- Conductor from a supply link to a thyristor module and a bypass contactor in a motor soft starter.
- Carries 410 A for days, and 1,260 A for 30 s at a start.
- Datum, mm: h up from the module's middle, d forward from the cabinet plate.
- Supply link: 30 wide, M12 bolt at h 197.5, 15 from the bar's end. It may pull sideways with 100 N.
- Insulating collar: slot 30.4 × 5.4, its lip at h 181.5.
- Insulator: seat at d 150, M8 stud at h 110. The contactor's flat contact is clamped on the bar's front there.
- Module: two posts, 26 square, faces at d 122.1, M10 threads at h 28 and 62. Bolt heads with washers stand 8.9 high.
- Pitch: bars 60, modules 61.
- The contactor's chamber lies over the lower post, up to h 40.2, its back at d 138.7.
- 9,000 a year, in cabinet air of 40 °C.

Two levels have to be joined: the terminal at d 150 and the module's posts 27.9 mm behind it. The bar steps down between them with two bends. Their inner radius is 5 mm, equal to the thickness, and the holes stay clear of them.

It is 30 × 5 mm copper, pierced and cropped from drawn bar, bent and tinned. The full section runs at 410 / 150 = 2.7 A/mm². With the foot 5 mm thick, the bolt heads end at d 136, 2.7 mm behind the contactor's chamber.

The outer modules sit 1 mm off their bars. The M10 holes are therefore slots of 13 × 11 mm, which still leave 0.5 mm beside the bolt. The foot ends level with the edge of the lower post, so it covers the post's full height.

A 100 N pull acts 16 mm beyond the collar's lip: 1,600 / 750 = 2.1 MPa across the bar's width.

The part in CadQuery (millimetres):

```python
"""Line bar. y is h; z = 0 is the back of the terminal end, at d 150."""

import cadquery as cq

HEIGHT = 425
MID = HEIGHT / 2
CLEAR = {3: 3.4, 4: 4.5, 5: 5.5, 8: 9, 10: 11, 12: 13.5}
BAR_W, BAR_T, BAR_D, BAR_END, BAR_CORNER = 30, 5, 150, 15, 2  # bar end 30, with a hole of 13.5 for M12 cable lugs
JOINT_H, WEB_H, FOOT_END = 110, 86, 13
MODULE = (60, 150, 52)
LINE_POSTS = (62, 28)
POST_SLOT = 13
SINK_D = 70
PASTE = 0.1
MODULE_D = SINK_D + PASTE
POST_D = MODULE_D + MODULE[2]
posts = LINE_POSTS

drop, start = BAR_D - POST_D, min(posts) - FOOT_END
near, far = WEB_H - BAR_T / 2, WEB_H + BAR_T / 2
side = [(start, -drop), (far, -drop), (far, 0), (MID, 0), (MID, BAR_T), (near, BAR_T), (near, BAR_T - drop), (start, BAR_T - drop)]
bar = cq.Workplane("YZ").polyline(side).close().extrude(BAR_W / 2, both=True)
for (y, z), r in (((far, -drop), 2), ((near, BAR_T), 2), ((far, 0), 1), ((near, BAR_T - drop), 1)):
    bar = bar.edges(cq.selectors.NearestToPointSelector((0, y, z))).fillet(r * BAR_T)
bar = bar.edges("|Z").edges("<Y or >Y").chamfer(BAR_CORNER)

top = cq.Workplane("XY", origin=(0, 0, BAR_T))
for h, m in ((MID - BAR_END, 12), (JOINT_H, 8)):
    bar = bar.cut(top.center(0, h).circle(CLEAR[m] / 2).extrude(-drop - BAR_T))
slots = top.pushPoints([(0, h) for h in posts]).slot2D(POST_SLOT, CLEAR[10]).extrude(-drop - BAR_T)
bar = bar.cut(slots)

result = bar
```
